The front end of a drone's payload frame overhangs its screws and needs tying up to the airframe. One stay on each side does this.

- Upper point: an M3 thread in the side of the airframe's horn.
- Lower point: an M3 thread in a lug of the payload frame, 11 mm further forward and 34 mm lower.
- Both seats lie in one vertical plane and face outward.
- Pull in a 3 g landing: up to 50 N on each stay.
- Exposed to rain and stones, with no upkeep.
- 20,000 a year.

Because both seats lie in one plane, the stay can be a flat link with two holes. Their distance is √(11² + 34²) = 35.7 mm.

I blank it from 1.5 mm stainless 304, 8 mm wide with round ends. The clearance holes are 3.4 mm, which leaves 4.6 × 1.5 = 6.9 mm² beside each. At 50 N that is about 7 MPa, so strength doesn't set the size; the width simply gives the screw heads a full seat. Stainless can stay bare, so stones have no paint to chip.

The outline is symmetrical, and the same piece serves left and right, either way up. One die stroke makes it, and tumbling takes off the burr.

The part in CadQuery (millimetres):

```python
"""Mount stay."""

import math

import cadquery as cq

CLEAR = {2: 2.4, 2.2: 2.5, 2.5: 2.9, 2.9: 3.3, 3: 3.4, 4: 4.5}
HORN_AT = (177, -38)
STAY_FOOT = (188, -72)
STAY_WIDTH = 8
STAY_THICK = 1.5


def stay_length():
    return math.dist(HORN_AT, STAY_FOOT)


result = (
    cq.Workplane("XY")
    .slot2D(stay_length() + STAY_WIDTH, STAY_WIDTH)
    .pushPoints([(-stay_length() / 2, 0), (stay_length() / 2, 0)])
    .circle(CLEAR[3] / 2)
    .extrude(STAY_THICK)
)
```
